Moving clamp of a screw terminal for copper cables of 1.5 to 25 mm².

- A fixed brass tongue, 8 wide and 2.5 thick, runs through the part. Its rear edges are rounded 0.8. Datum: its rear face.
- The cable lies behind the tongue. The part must open at least 6.5 mm and close right down on the tongue.
- An M5 x 0.8 screw stands on the middle of the tongue's front face and turns in place. It is 14 mm long under the head.
- Turning the screw must draw the part forward. Tightening torque is 3 Nm, repeated at each rewiring.
- Plastic pocket: 9.6 along the tongue and 13.4 across at its mouth, 0.3 less at its floor, which is 9.3 behind the datum. Its walls stop the part turning.
- Dry indoor air, next to brass and copper.
- Needed: 300,000 a year at low cost.

At 3 Nm the screw pulls with about 3 / (0.2 x 0.005) = 3 kN, so the clamp must be steel. A machined block would cost too much; a 2 mm DC01 strip, 9 mm wide, is folded into a box in a progressive die.

The ends lap at the front and are tapped together. That gives 4 mm of thread, five turns, where a single wall would give two and a half.

Inside, the box is 8.4 wide, 0.2 clear of the tongue on each side. Its height of 10.4 is 7.3 of opening, 2.5 of tongue and 0.6 of play. The 1 mm corner radii take the tongue's rounded edges, so it closes fully, with 2 mm left under the screw head.

The clamping wall bends hard: even with the load spread over its width, 3000 x 10.4 / 12 over 6 mm³ is about 430 MPa, beyond soft DC01. The part is therefore case-hardened, then zinc-plated and at once baked at about 200 °C, because hydrogen from the plating bath can crack hardened steel that stays under load. It must be proved at full torque.

The model, in build123d:

```python
"""Cage. A strip folded to a box; its ends lap at the front and are tapped M5 together.

X runs along the tongue and Z forward from the cage's own rear face. That face lies 2 behind
the tongue's rear face when the cage is closed, and 9.3 behind it when open.
"""

from build123d import *

PLAY = 0.2
CONTACT_T = 2.5
TAIL_W = 8
CAGE_T, CAGE_L, CAGE_BEND, LAP_GAP, LIFT = 2, 9, 1, 0.05, 7.3
CAGE_IN_W, CAGE_IN_H = TAIL_W + 2 * PLAY, LIFT + CONTACT_T + 3 * PLAY
CAGE_W, CAGE_H = CAGE_IN_W + 2 * CAGE_T, CAGE_IN_H + 3 * CAGE_T + LAP_GAP
INNER_LAP, OUTER_LAP = 3.4, 5  # how far each end reaches past the screw's axis
SCREW_D = 5

x, low = (CAGE_W - CAGE_T) / 2, CAGE_T / 2
lap, top = CAGE_IN_H + 1.5 * CAGE_T, CAGE_H - CAGE_T / 2
with BuildPart() as cage:
    with BuildSketch(Plane.YZ):
        with BuildLine():
            FilletPolyline((INNER_LAP, lap), (-x, lap), (-x, low), (x, low), (x, top), (-OUTER_LAP, top),
                           radius=CAGE_BEND + CAGE_T / 2)
        trace(line_width=CAGE_T)
    extrude(amount=CAGE_L / 2, both=True)
    with Locations((0, 0, CAGE_H)):
        Hole(SCREW_D / 2, 3 * CAGE_T)

result = cage.part
```
